- A cylinder presses this shoe onto a loose foil stack, over two supports at once. 160 a year, in two hands of the same jaw.
- Datum: its pivot pin, 5.96 mm, in a fork with a 6 mm slot whose root is 12 mm above the pin.
- Stack top when clamped: 25.5 mm below the pin. Force 121 N; lift 12 mm.
- Supports under the stack: from 20.5 to 45.5 mm outward of the pin, and from 56 mm inward. Mean pressure at most 0.3 MPa; the supports are flat over 13.5 mm of the shoe's width.
- A plate stands 8 mm to one side of the pin's mid-plane. On the other side is a 6 mm round post, 51.5 mm inward, its face 3.3 mm off. They stop the shoe from turning about the rod.
- Inward room: 80 mm.
- Raised, it must clear the stack by 5 mm. It must drain static charge.

The sole runs from 45.5 mm outward to 71 mm inward, so it covers 25 mm of one support and 15 mm of the other. The levers give 80 N and 41 N, or 0.24 and 0.20 MPa.

The foot is 15 mm wide, which leaves 0.5 mm to the plate. Above it a 5.8 mm web fits the fork. Beside the post the foot is cut away to the web, leaving a gap of 0.4 mm. This waist is cut on both sides, so one shape serves both hands. Its 5.8 × 18 mm section sees only about 2 MPa.

A crown on the web meets the root of the fork at 1° tail down and 3° tail up. With the pin's play the raised tail drops about 2°, or 2.5 mm, and 9.5 mm of clearance remains.

Acetal in a dissipative grade is kind to foil and runs dry on the pin. At this volume it is milled, and the 6.05 mm hole is reamed.

CAD program (FreeCAD, mm):

```python
"""Shoe."""

import math
import FreeCAD as App
import Part
from FreeCAD import Vector

LEAD = 0.3  # lead-in chamfer of the pin's hole
UPRIGHT_OUT = 65
MIDDLE_FINGER = (50, 5, 10)
CYL_L = 32
CYL_X = UPRIGHT_OUT + CYL_L / 2
CLEVIS_ROOT = 12
SOLE, TOE, TOE_H, TOE_SLOPE, HEEL_SLOPE, TAIL_H, TAIL_R = 25.5, 45.5, 9.5, 30, 35, 18, 8
TAIL, WAIST_W, CROWN_W, CROWN_R, CROWN_BEVEL = 71, 9, 10, 3.5, 1.2
TAIL_DOWN, TAIL_UP = 1, 3  # degrees that the shoe rocks
GUIDE_X = (MIDDLE_FINGER[0] + WAIST_W) / 2
FOOT_W, FOOT_H, WEB_T, BLEND_R, SHOE_HOLE = 15, 7, 5.8, 3, 6.05


def tan(degrees):
    return math.tan(math.radians(degrees))


def both_sides(half):
    """Corners of an outline that is symmetric in x, from those of its right half."""
    return [*half, *((-p[0], *p[1:]) for p in reversed(half))]


def outline(corners, placement):
    """A polygon whose corners (x, y) or (x, y, radius) are rounded."""
    points = [Vector(c[0], c[1], 0) for c in corners]
    runs = []
    for i, c in enumerate(corners):
        p = points[i]
        if len(c) < 3:
            runs.append([p])
            continue
        radius = c[2]
        u = (points[i - 1] - p).normalize()
        v = (points[(i + 1) % len(points)] - p).normalize()
        half = u.getAngle(v) / 2
        setback = radius / math.tan(half)
        middle = (u + v).normalize() * (radius / math.sin(half) - radius)
        runs.append([p + u * setback, p + middle, p + v * setback])

    edges = []
    for before, here in zip(runs[-1:] + runs[:-1], runs):
        edges.append(Part.LineSegment(before[-1], here[0]).toShape())
        if len(here) == 3:
            edges.append(Part.Arc(*here).toShape())
    face = Part.Face(Part.Wire(edges))
    face.Placement = placement
    return face


def crown_height(rock):
    """Height of the crown's corner that meets the root of the fork at that angle."""
    return CLEVIS_ROOT / math.cos(math.radians(rock)) - CROWN_W / 2 * tan(rock)


def shoe_corners():
    """Side view from the pin, toe toward +X. The tail is the heavier end, so the raised shoe hangs nearly level on the front corner of its crown."""
    apex = TOE_H - SOLE + TOE * tan(TOE_SLOPE)
    heel = (apex + SOLE - TAIL_H) / tan(HEEL_SLOPE)
    foot = CROWN_W / 2 + 1
    return [(-TAIL, -SOLE), (TOE, -SOLE), (TOE, TOE_H - SOLE), (foot, apex - foot * tan(TOE_SLOPE), CROWN_R), (CROWN_W / 2, crown_height(TAIL_DOWN)), (-CROWN_W / 2, crown_height(TAIL_UP)),
            (-foot, apex - foot * tan(HEEL_SLOPE), CROWN_R), (-heel, TAIL_H - SOLE, TAIL_R), (-TAIL, TAIL_H - SOLE)]


HAUNCH_Z, WAIST_X = FOOT_H + (FOOT_W - WEB_T) / 2 - SOLE, GUIDE_X - CYL_X

section = both_sides([(FOOT_W / 2, -SOLE), (FOOT_W / 2, FOOT_H - SOLE), (WEB_T / 2, HAUNCH_Z, BLEND_R), (WEB_T / 2, CLEVIS_ROOT - CROWN_BEVEL), (WEB_T / 2 - CROWN_BEVEL, CLEVIS_ROOT)])

side_view = App.Placement(Vector(0, -FOOT_W, 0), App.Rotation(Vector(1, 0, 0), 90))
end_view = App.Placement(Vector(-TAIL - TOE, 0, 0), App.Rotation(Vector(1, 1, 1), 120))
part = outline(shoe_corners(), side_view).extrude(Vector(0, 2 * FOOT_W, 0))
part = part.common(outline(section, end_view).extrude(Vector(2 * (TAIL + TOE), 0, 0)))

# the waist that runs beside the post, between the supports
for y in (-WEB_T / 2 - FOOT_W, WEB_T / 2):
    part = part.cut(Part.makeBox(WAIST_W, FOOT_W, TAIL_H, Vector(WAIST_X - WAIST_W / 2, y, -SOLE)))

# the pin's hole, with its lead-in
along = Vector(0, 1, 0)
part = part.cut(Part.makeCylinder(SHOE_HOLE / 2, WEB_T, Vector(0, -WEB_T / 2, 0), along))
part = part.cut(Part.makeCone(SHOE_HOLE / 2, SHOE_HOLE / 2 + LEAD, LEAD, Vector(0, WEB_T / 2 - LEAD, 0), along))

result = part.removeSplitter()
Part.show(result)
```
